Loose dishes and 150 mm wafers, 4 kg in all, stand on this part inside a vacuum oven at up to 140 °C. The chamber is 203 mm wide and high and 305 deep, with 5 mm radii along its lower corners, and it is heated through its walls and floor. At least 100 mm must stay free above the samples' support. Two spring clips for a thermometer hang below the front edge, 53 mm either side of centre and 10 mm back, each on a 2.5 mm rivet. The user lifts the part out for cleaning with alcohol, and nothing on it may give off gas under vacuum. The annual quantity is 500.

Under vacuum, little heat reaches the samples through the gas, so the shelf has to conduct it from the floor. Bare aluminium does that and has no coating to give off gas. The 5052-H32 grade folds without cracking.

One 2 mm sheet is folded into a table 193 mm wide and 290 mm long. Its two full-length legs stand on the flat of the floor, just inside the corner radii. They are 87 mm high, which leaves 116 mm above the shelf.

With 40 N in the middle, the bending moment is 40 × 189 / 4 = 1,890 N·mm. If only 100 mm of the length carries it, the section is 67 mm³ and the stress about 28 MPa, far below what this grade bears.

Two 2.6 mm holes take the clip rivets, and there is one further 3.4 mm hole near the front. The legs' lower corners are rounded to 4 mm so that they do not dig in as the shelf slides.

The model, in build123d:

```python
"""Shelf."""

from math import radians, tan
from build123d import *

T = 1.5
CLEAR = {2.5: 2.9, 3: 3.4, 4: 4.5, 5: 5.5}
ROOM = 203
ROOM_R = 5
SHELF_W = ROOM - 2 * ROOM_R
SHELF_H = 87
SHELF_T = 2
SHELF_HOLE = (-22, 20)
SHELF_L = 290
CLIP_X = 53
CLIP_Y = 10
RIVET_D = 2.5
SUB = Mode.SUBTRACT


def folded(plane, points, t, r, start, end):
    """Sheet t thick along a centre line, with bends of inside radius r (or a list of radii), from start to end off the plane."""
    here, *corners = map(Vector, points)
    with BuildSketch(plane.offset(start)) as section:
        with BuildLine(mode=Mode.PRIVATE) as middle:
            for corner, after, radius in zip(corners, corners[1:], r if isinstance(r, list) else [r] * len(corners)):
                a, b = (corner - here).normalized(), (after - corner).normalized()
                setback = (radius + t / 2) * tan(radians(a.get_angle(b) / 2))
                flat = Line(here, corner - a * setback)
                here = corner + b * setback
                TangentArc(flat @ 1, here, tangent=a)
            Line(here, corners[-1])
        for side in (Side.LEFT, Side.RIGHT):
            add(Face(middle.wire().offset_2d(t / 2, side=side)))
    extrude(section.sketch, end - start, dir=plane.z_dir)


def channel(width, t, leg, web):
    """The centre line of a U: outside width, and where the legs end and the web's middle lies."""
    x = (width - t) / 2
    return [(-x, leg), (-x, web), (x, web), (x, leg)]


def pierce(d, places, depth=T):
    with Locations(*places):
        Cylinder(d / 2, 2 * depth, mode=SUB)


with BuildPart() as shelf:
    folded(Plane.XZ, channel(SHELF_W, SHELF_T, -SHELF_H, -SHELF_T / 2), SHELF_T, SHELF_T, -SHELF_L, 0)
    fillet(shelf.edges().filter_by(Axis.X).group_by(Axis.Z)[0], 4)
    pierce(RIVET_D + 0.1, [(s * CLIP_X, CLIP_Y) for s in (-1, 1)], SHELF_T)
    pierce(CLEAR[3], [SHELF_HOLE], SHELF_T)

result = shelf.part
```
